- Protects the end face of an aluminium table where it runs against its end stops.
- Hole in the table, measured from the end face: 8 mm diameter to 1.5 mm depth, then 4 mm diameter to 8 mm depth.
- It meets either the end of an M5 stop bolt or a 7.5 mm elastomer buffer, both on the hole's axis.
- The striking face must stand 0.5 mm out of the table.
- Load: 343 N of steady thrust, after arrivals with up to 0.25 J.
- It must not work loose over the table's life; no access from behind.
- 8,000 a year, indoors, in dust.

A headed pin is the natural shape: the head spreads the bolt's blow and the shank holds it. At 8,000 a year it is headed from C10C wire in one blow, with hardly any waste, then knurled and nickel plated against rust.

The head is 7 mm across, free in the 8 mm recess, and 2 mm thick: 1.5 mm sunk and 0.5 mm proud. Under it a ring of π/4 × (7² − 4²) = 26 mm² rests on the aluminium, so 343 N gives 13 MPa, which the table bears without denting. The blow on the stop bolt is harder. The table's 6063-T6 yields at about 170 MPa, or 4.4 kN on this ring, and 0.25 J stays below that only if bolt, bolt holder and table together give 250 N mm / (4400/2 − 343) N = 0.13 mm. Whether they do is not yet shown: it must be measured on a first table, and the seat looked at for a sunk head.

The shank is 5 mm long and 4.15 mm over its knurl. A 4 mm hole drilled to H11 may measure 4.075 mm: with a knurl of only 4.02 mm the button would then sit 0.055 mm loose and could fall out, while 4.15 mm still grips by 0.075 mm in the widest hole. Its end tapers to start straight. It stops 1.5 mm short of the hole's depth, so the head always seats first.

The model, in CadQuery:

```python
"""Stopper button. z = 0 is the underside of its head, 1.5 mm inside the table's end face; +z points out of the table."""

import cadquery as cq

lead_in = 0.3
button_d = 7
button_h = 2
button_shank_d, button_shank = 4, 5
button_press = 0.15  # the shank is knurled, and so much larger than its hole, which may be drilled 0.075 wide
button_outline = [(0, -button_shank), (button_shank_d / 2 - lead_in, -button_shank), ((button_shank_d + button_press) / 2, 0.8 - button_shank),
                  ((button_shank_d + button_press) / 2, 0), (button_d / 2, 0), (button_d / 2, button_h - lead_in), (button_d / 2 - lead_in, button_h), (0, button_h)]

button = cq.Workplane("XZ").polyline(button_outline).close().revolve(360, (0, 0, 0), (0, 1, 0))

result = button
```
